A sample lock in an oxygen-fed analyzer has a sliding stainless gate with a ground flat 13.96 mm wide, and a ring-shaped seat must seal on that flat against 50 kPa while samples up to 8 mm across fall through its middle. The seat floats in an 18 mm aluminium bore that stands square on the flat, sealed there by a 15.2 x 1.5 O-ring; a wave spring, 14 mm inside and 17.4 mm outside, presses on it from 10.7 mm above the flat with 22 N. The gate travels 20 mm and ends in a fork with an 11 mm slot, whose prongs end 1.5 mm past the seat's axis when open and must still carry it. The lock warms from 20 to 70 °C, and 150 seats are made a year.

The seat rubs on dry steel in oxygen, which suits PTFE: it slides without grease and does not burn readily. It is turned from rod, and the sealing land is faced last.

The bore is 11 mm, equal to the fork's slot. The land is 13.6 mm outside, so it stays within the flat, and its 1.3 mm width rests on the prongs when the gate is open. They reach just past the axis, so the spring does not tip the seat. Its area is 50 mm², and 22 N presses it with 0.44 MPa, well above the gas. A 1 mm taper leads out from the land.

The outside is 17.75 mm. PTFE grows by about 0.11 mm over 50 K, so the seat still floats when warm. The ring's groove, 15.4 mm at its root, leaves 1.3 mm for the 1.5 mm cord. It lies near the spring end, clear of the gate.

CAD program (build123d, mm):

```python
"""Gate seat."""

from build123d import *

DROP_D = 11  # for capsules and foil balls up to 8 across and 16 high
SEAT_D = 17.75
SEAT_LAND = 13.6
SEAT_ROOT = 15.4
SEAT_GROOVE = 2
GATE_SEAT_L = 10.7
SEAT_RING = 2


def spun(profile):
    """A body of revolution about z, from (radius, z) corners."""
    with BuildSketch(Plane.XZ) as section:
        Polygon(*profile, align=None)
    revolve(section.sketch, Axis.Z)


length = GATE_SEAT_L

r, bore, root, ring_z = SEAT_D / 2, DROP_D / 2, SEAT_ROOT / 2, length - SEAT_RING
low, high = ring_z - SEAT_GROOVE / 2, ring_z + SEAT_GROOVE / 2
with BuildPart() as seat:
    spun([(bore, 0), (SEAT_LAND / 2, 0), (r, 1), (r, low), (root, low), (root, high), (r, high), (r, length), (bore + 1, length), (bore, length - 1)])

result = seat.part
```
